- What it does: fixed in the root of a removable foam wing, it snaps into the fuselage's wing sleeve, sets how deep the wing goes in, and lets go when pulled.
- Datum: the middle of the sleeve's web, on the key's centreline; x outward into the wing, y aft, mm.
- Web: ABS, 1.2 thick, x −0.6 to 0.6.
- Window in the web: 9.2 wide, 2.4 high, centred at y 10. The opposite wing's key uses a second window at y −10.
- Wing: foam about 12 thick here. Its root face lies 1.2 from the datum, and it must not touch the web.
- Forces: hold at least 10 N; come off by hand at no more than 30 N.
- Life: on and off at every outing.
- Number: 10,000 a year, two an aircraft.

The key needs springs, a stop and a large glued face in one small piece, so it is injection moulded in ABS. It is a flat 2 mm profile, all formed in one mould half.

The body is 23 × 38 mm, to spread the pull into soft foam. Two openings let the glue key in. A finger 3 mm wide ends at x 0.6 and meets the web, so the key, not the foam, sets the depth.

Two prongs pass through the window. Each is 2.8 mm wide, 16.7 mm long to its crest, and has a 0.8 mm barb. With 0.1 mm of side play they bend in by 0.7 mm: 3 × 2,200 × 3.66 × 0.7 / 16.7³ = 3.6 N each, at about 1% strain. The barb's back face slopes at 35°, so that the wing comes off by hand. ABS on ABS has friction of about 0.5 to 0.8: at 0.5 the pair lets go at 2 × 3.6 × (0.5 + 0.7) / (1 − 0.5 × 0.7) = 13 N of pull, and at 0.8 at 25 N. A 58° face would bring the crest nearer, with 4 N on each prong, and is too steep: at 0.5 the pair would need 2 × 4 × (0.5 + 1.6) / (1 − 0.5 × 1.6) = 84 N, against the 30 N allowed, and from about 0.63 the barbs would lock. A long nose at 24° makes pushing in easier, at about 8 to 12 N.

The model, in CadQuery:

```python
"""Root key. Glued into the wing root."""

import math
import cadquery as cq

SLEEVE_WEB = 1.2
KEY_T = 2
KEY_W = 38
KEY_FROM = 15
KEY_TO = 38
KEY_STOP_W = 3
PRONG_OFFSET, PRONG_SPAN, PRONG_W, BARB, BARB_RAMP = 10, 9, 2.8, 0.8, 35  # BARB_RAMP lets the wing go by hand, ABS on ABS


def tan(degrees):
    return math.tan(math.radians(degrees))


edge, catch = PRONG_SPAN / 2, -SLEEVE_WEB / 2
crest = catch - BARB / tan(BARB_RAMP)
prong = [(KEY_FROM, edge), (catch, edge), (crest, edge + BARB), (crest - 0.8, edge + BARB), (catch - 5.5, edge - 0.8), (catch - 5.5, edge - PRONG_W), (KEY_FROM, edge - PRONG_W)]

plate = cq.Workplane("XY", origin=((KEY_FROM + KEY_TO) / 2, 0, 0))
windows = plate.rarray(1, KEY_W / 2, 1, 2).rect(13, 9).extrude(KEY_T).edges("|Z").fillet(3)
stop = (
    cq.Workplane("XY", origin=(SLEEVE_WEB / 2, 0, 0))
    .box(KEY_FROM - SLEEVE_WEB / 2, KEY_STOP_W, KEY_T, centered=(False, True, False))
)
prongs = cq.Workplane("XY", origin=(0, PRONG_OFFSET, 0))

key = (
    plate.rect(KEY_TO - KEY_FROM, KEY_W).extrude(KEY_T)
    .edges("|Z").fillet(2)
    .cut(windows)
    .union(stop)
    .union(prongs.polyline(prong).close().extrude(KEY_T))
    .union(prongs.polyline([(x, -y) for x, y in reversed(prong)]).close().extrude(KEY_T))
)

result = key
```
